A bench instrument stands on four of these legs; 1,200 are needed a year. Each fills the 125 mm between a rubber foot and the underside of the frame. The foot has a steel plate 23 mm across and an M6 stud 18 mm long; from above, an M6 screw reaches 12 mm into the leg on the same axis. The worst leg carries 370 N. Boxes with louvres slide out past it, 13 mm from its axis, and solvent may drip on it.

At 370 N strength is no issue, so the foot and the sliding boxes set the diameter. A 24 mm round bar covers the foot's 23 mm plate and leaves 1 mm to the passing louvres; 26 mm would touch them.

Aluminium bar is sawn, then faced to 125 mm so that the instrument stands level, and anodised against drips. Both ends have the same M6 thread, 20 mm deep. That is 2 mm more than the foot's stud needs, so its plate pulls up tight, and the leg can be fitted either way up. A 1 mm chamfer breaks each end.

The part in build123d (millimetres):

```python
"""Leg."""

from build123d import *

PITCH = {2: 0.4, 3: 0.5, 4: 0.7, 5: 0.8, 6: 1, 8: 1.25, 10: 1, 12: 1}  # M10 and M12 are fine threads
UP = (0, 0, 1)
DOWN = (0, 0, -1)
FRONT = (1, 0, 0)
RIGHT = (0, 1, 0)
BASE_Z = 135
FOOT_H = 10
FOOT_STUD = 18
LEG_D = 24
LEG_THREAD = FOOT_STUD + 2
LOW = (Align.CENTER, Align.CENTER, Align.MIN)


def aim(point, way, x=None):
    """A place at the point with its z along the way."""
    return Location(Plane(origin=point, x_dir=x or (RIGHT if abs(way[0]) > 0.9 else FRONT), z_dir=way))


def boss(points, way, d, length, mode=Mode.ADD):
    with Locations(*[aim(p, way) for p in points]):
        Cylinder(d / 2, length, align=LOW, mode=mode)


def drill(points, way, d, depth):
    boss(points, way, d, depth, Mode.SUBTRACT)


def tap(points, way, size, depth):
    """A blind thread, with the core hole two pitches deeper."""
    drill(points, way, size, depth)
    drill(points, way, size - PITCH[size], depth + 2 * PITCH[size])


def turned(points):
    """A profile of (radius, z), revolved about z."""
    revolve(Face(Wire.make_polygon([(r, 0, z) for r, z in points])), Axis.Z)


def bar(d, length, edge=0.5):
    turned([(0, 0), (d / 2 - edge, 0), (d / 2, edge), (d / 2, length - edge), (d / 2 - edge, length), (0, length)])


with BuildPart() as leg:
    bar(LEG_D, BASE_Z - FOOT_H, 1)
    tap([(0, 0, 0)], UP, 6, LEG_THREAD)
    tap([(0, 0, BASE_Z - FOOT_H)], DOWN, 6, LEG_THREAD)

result = leg.part
```
